A press-tending robot stands on a steel floor plate that is drawn down onto steel blocks, which are grouted into the concrete floor. This foot fills the gap at each stud. Heights count from the top of the block.
- The block is 100 mm across, with an M24 stud in its middle that ends at 143 mm.
- The plate's underside lies at 120 mm and its top at 150 mm. Above each stud it has a 64 mm hole.
- A washer (44 mm across, 4 thick) and a lock nut (36 mm across flats, 24 high) go on from above, with a socket. The nut needs its full thread.
- Nothing may stand above the plate.
- The stud is tightened to 120 kN. An emergency stop pulls up to 25 kN between plate and foot.
- The foot stays with the plate when the robot is moved.
- Oily floor; 2,400 a year.

The foot is a short column in compression that has to stay with the plate, so it is weldable S235 round bar, 100 mm across like the block, faced to 120 mm and welded under the plate.

A flat top would put the nut's upper face at 148 mm, 5 mm past the end of the stud. A 64 mm counterbore, 12 mm deep, lowers the seat to 108 mm. The nut then ends at 136 mm, with 7 mm of stud showing and everything below the plate's top. The counterbore matches the plate's hole, so the socket has a straight way down.

The through hole is 30 mm, which leaves 3 mm all round the stud for blocks that aren't quite in place. Under the washer, 120 kN on π/4 × (44² − 30²) = 814 mm² gives 147 MPa, below the steel's yield, which is 215 in bar this thick. The body sees only 17 MPa.

The part in CadQuery (millimetres):

```python
"""Anchor foot. z = 0 is the floor, 5 mm below the top of the block."""

import cadquery as cq

CLEAR = {3: 3.4, 4: 4.5, 5: 5.5, 6: 6.6, 8: 9, 10: 11, 12: 13.5, 16: 17.5, 24: 26, 36: 42}

FLOOR_PLATE_TOP = 155
FLOOR_PLATE_THICK = 30
BLOCK_TOP = 5
ANCHOR_FOOT_D = 100
ANCHOR_WELL = 64
ANCHOR_SEAT = 113

bore, top = CLEAR[24] / 2 + 2, FLOOR_PLATE_TOP - FLOOR_PLATE_THICK

foot = (
    cq.Workplane("XY", origin=(0, 0, BLOCK_TOP))
    .circle(ANCHOR_FOOT_D / 2)
    .circle(bore)
    .extrude(top - BLOCK_TOP)
)
well = (
    cq.Workplane("XY", origin=(0, 0, ANCHOR_SEAT))
    .circle(ANCHOR_WELL / 2)
    .extrude(top - ANCHOR_SEAT)
)

result = foot.cut(well)
```
